At the front end of a servo motor's stator, this piece carries twelve coils over the ends of the teeth and keeps them off the steel; 20,000 are needed a year. From the core's end face and axis: the teeth are 10 mm wide and spaced 30° apart, the coils lie between 39 and 53 mm radius and build up 3.3 mm at the inside and 7 mm at the outside, slot liners stand 3.5 mm out beside each tooth, and the core has two 3 mm holes opposite each other on a 112 mm circle, in line with teeth. A 70.5 mm rotor passes through, the housing's bore is 122 mm, a shield's spigot stands 14 mm from the core, the same shield's bearing hub, 71.4 mm in diameter, reaches to 5.5 mm from the core, and the 0.95 mm wire is wound on under tension and may later reach 145 °C.

The coil ends lie directly on this piece at up to 145 °C. PBT is good for about 130 °C, so it is moulded in PPS with 40% glass.

Each tooth gets a cap 10 mm wide and 5 mm thick. Its top edges are rounded to 1.5 mm so that the wire bends without damage, and the 3.5 mm of straight flank below matches the liner. Each cap is cored from below to 2 mm walls, which avoids sink marks and long cooling.

A fence 11 mm high at the inside keeps the coil, 8.3 mm high there, out of the rotor's bore, and stands 1.4 mm clear of the bearing hub. At the outside a twelve-sided wall 12.5 mm high stands just above the coil's 12 mm and stays 1.5 mm short of the shield. A 2 mm base ring of 119 mm diameter joins everything and clears the housing.

Two 2.85 mm pegs, 3 mm long, locate the piece until the wire holds it down.

The part in CadQuery (millimetres):

```python
"""End insulator."""

import math
import cadquery as cq

LEAD_IN = 0.5
TEETH, TOOTH_W, TOOTH_ROOT = 12, 10, 53.5
HALF_PITCH = 180 / TEETH
PEGS = 2
PEG_CIRCLE = 112
PEG_ANGLE = 135
PEG_D = 2.85
PEG_L = 3
LINER_OVER = 3.5
COIL_FROM = 39
COIL_TO = 53
CAP_R = 1.5  # the insulator's cap on each tooth; the wire turns over it beyond the liner's end
CAP_T = LINER_OVER + CAP_R
INSULATOR_D, INSULATOR_WALL, INSULATOR_H, FENCE_H = 119, 2, 12.5, 11


def tan(degrees):
    return math.tan(math.radians(degrees))


def over_corners(flat_radius):
    """The diameter over the corners of a polygon with a side for each tooth."""
    return 2 * flat_radius / math.cos(math.radians(HALF_PITCH))


inner, wall = COIL_FROM - INSULATOR_WALL - 0.1, TOOTH_ROOT + 0.1
cap = (
    cq.Workplane(origin=(inner + 1, 0, 0))
    .box(wall - inner, TOOTH_W, CAP_T, centered=(False, True, False))
    .edges("|X and >Z")
    .fillet(CAP_R)
)
# the fence that keeps the coil out of the bore
fence = (
    cq.Workplane(origin=(inner + INSULATOR_WALL / 2, 0, 0))
    .rect(INSULATOR_WALL, TOOTH_W - 0.2)
    .extrude(FENCE_H, taper=1)
)
# the cap is cored from below
core = (
    cq.Workplane(origin=((COIL_FROM + COIL_TO) / 2, 0, 0))
    .placeSketch(
        cq.Sketch().rect(COIL_TO - COIL_FROM, TOOTH_W - 2 * INSULATOR_WALL).vertices().fillet(1)
    )
    .extrude(CAP_T - INSULATOR_WALL, taper=1)
)
tooth = cap.union(fence).cut(core)

rim = (
    cq.Workplane()
    .polygon(TEETH, over_corners(wall + INSULATOR_WALL + 0.2))
    .extrude(INSULATOR_H, taper=1)
)
opening = (
    cq.Workplane()
    .polygon(TEETH, over_corners(wall))
    .workplane(offset=INSULATOR_H)
    .polygon(TEETH, over_corners(wall + INSULATOR_H * tan(1)))
    .loft(ruled=True)
)
insulator = cq.Workplane().circle(INSULATOR_D / 2).extrude(INSULATOR_WALL).union(rim).cut(opening)
for k in range(TEETH):
    insulator = insulator.union(tooth.rotate((0, 0, 0), (0, 0, 1), HALF_PITCH + 360 * k / TEETH))

pegs = (
    cq.Workplane()
    .polarArray(PEG_CIRCLE / 2, PEG_ANGLE, 360, PEGS)
    .circle(PEG_D / 2)
    .extrude(-PEG_L)
)
insulator = insulator.union(pegs).faces("<Z").edges().chamfer(LEAD_IN)

result = insulator
```
